Lid for the electronics backpack of a walking exoskeleton, 10 a year. The datum is the middle of the pack, with the rim of its base as zero height.

The base is a nylon wall, 250 mm wide and 370 high, with 30 mm corners. Six 13 mm posts with M4 inserts stand at 117 mm to each side, at the middle and 133 mm above and below it. Lid and base may shrink differently by a few tenths of a millimetre over their length.

Inside, leads rise 10 mm above the rim. Four motor drives, centred 91 mm below the middle, and a computer, 112 mm above it, give off heat. There is no fan.

Outside, two leg straps of 40 x 2 mm webbing must be stowed when not in use. Each hangs in a loop with its top 157 mm above the middle, centred 103 mm to each side. They carry only their own weight there, and must come off sideways with one hand.

Ten a year with posts, vents and hooks in one piece suits sintered PA12. The skin is 2 mm thick and the lid 28 mm deep, which clears the leads. The outer edge has a 20 mm radius, so that clothing and straps slide over it.

The far screws are 354 mm apart. Holes of 4.8 mm for M4 take up 0.8 mm between them, where the usual 4.5 would take 0.5. The 7 mm screw heads still bear on a ring 1.1 mm wide. They sit deep in the posts, on 5 mm of nylon, so short screws serve.

Two rows of thirteen slots, each 40 x 4 mm, let air in over the drives and out over the computer. Warm air rises, and the pack is worn upright.

Each strap hangs on a cleat, a bar 7 mm thick and 42 mm long. It stands 3.5 mm off the lid, for 2 mm webbing. It is joined to the lid only at its inner end, so the strap slips off outward.

The model, in FreeCAD:

```python
"""Pack lid. The origin is level with the base's rim, 233 mm below the middle of the pack; y runs up the pack, z outward."""

import FreeCAD as App
import Part
from FreeCAD import Vector

SIDES = (1, -1)
LEG_W = 40
LEG_X = 103
LEG_TOP = 386
CLEAT = (7, 12, 3)
PACK, PACK_Y, PACK_R, PACK_WALL, LID_H, LID_R = (250, 370, 52), 233, 30, 2, 28, 20
PACK_POSTS = [(x, y) for x in (-117, 117) for y in (100, 233, 366)]
POST_D = 13
LID_SEAT = 5
LID_HOLE = 4.8  # ISO 273 coarse for M4, as lid and base shrink unlike over their length
SERVO_Y = 142
COMPUTER_AT = (-36, 345)


def bore(x, y, d, depth):
    return Part.makeCylinder(d / 2, depth, Vector(x, y, LID_H - depth))


def pack_block(inset):
    """The pack's outline, drawn in by inset all round and at the top, with its top edge rounded."""
    width, length, height = PACK[0] - 2 * inset, PACK[1] - 2 * inset, LID_H - inset
    block = Part.makeBox(width, length, height, Vector(-width / 2, PACK_Y - length / 2, 0))
    corners = [e for e in block.Edges if abs(e.CenterOfMass.z - height / 2) < 0.01]
    block = block.makeFillet(PACK_R - inset, corners)
    rim = [e for e in block.Edges if abs(e.CenterOfMass.z - height) < 0.01]
    return block.makeFillet(LID_R - inset, rim)


def slot(centre, length, width, across):
    """Face of a round-ended slot that runs along y, its width along the unit vector across."""
    u = Vector(0, (length - width) / 2, 0)
    v = across * (width / 2)
    tip = Vector(0, length / 2, 0)
    a, b, c, d = centre - u + v, centre + u + v, centre + u - v, centre - u - v
    return Part.Face(Part.Wire([
        Part.LineSegment(a, b).toShape(),
        Part.Arc(b, centre + tip, c).toShape(),
        Part.LineSegment(c, d).toShape(),
        Part.Arc(d, centre - tip, a).toShape(),
    ]))


skin = pack_block(0)
room = pack_block(PACK_WALL)
room = room.cut([Part.makeCylinder(POST_D / 2, LID_H, Vector(x, y, 0)) for x, y in PACK_POSTS])

lid = skin.cut(room)
for x, y in PACK_POSTS:
    lid = lid.cut(bore(x, y, LID_HOLE, LID_H))
    lid = lid.cut(bore(x, y, 8.2, LID_H - LID_SEAT))

# air comes in over the servo drives and leaves over the computer
vents = []
for y in (SERVO_Y - 20, COMPUTER_AT[1] + 20):
    for i in range(13):
        vent = slot(Vector(12 * (i - 6), y, LID_H), 40, 4, Vector(1, 0, 0))
        vents.append(vent.extrude(Vector(0, 0, -PACK_WALL)))
lid = lid.cut(vents)

cleats = []
for s in SIDES:  # cleats, open to the outside, for the stowed leg straps
    root = s * (LEG_X - LEG_W / 2 - 1)
    y = LEG_TOP + (CLEAT[0] - CLEAT[1]) / 2
    bar = slot(Vector(root, y, LID_H + CLEAT[2] + (CLEAT[0] + 1) / 2), CLEAT[1], CLEAT[0], Vector(0, 0, 1))
    cleats.append(bar.extrude(Vector(s * (LEG_W + 2), 0, 0)))
    middle = root - s * 3
    foot = Part.makeBox(6, CLEAT[1] + 4, CLEAT[0] + CLEAT[2] + 3,
                        Vector(middle - 3, y - (CLEAT[1] + 4) / 2, LID_H - PACK_WALL / 2))
    cleats.append(foot.makeFillet(0.9, [e for e in foot.Edges if abs(e.CenterOfMass.x - middle) < 0.01]))
lid = lid.multiFuse(cleats).removeSplitter()

result = lid
Part.show(result)
```
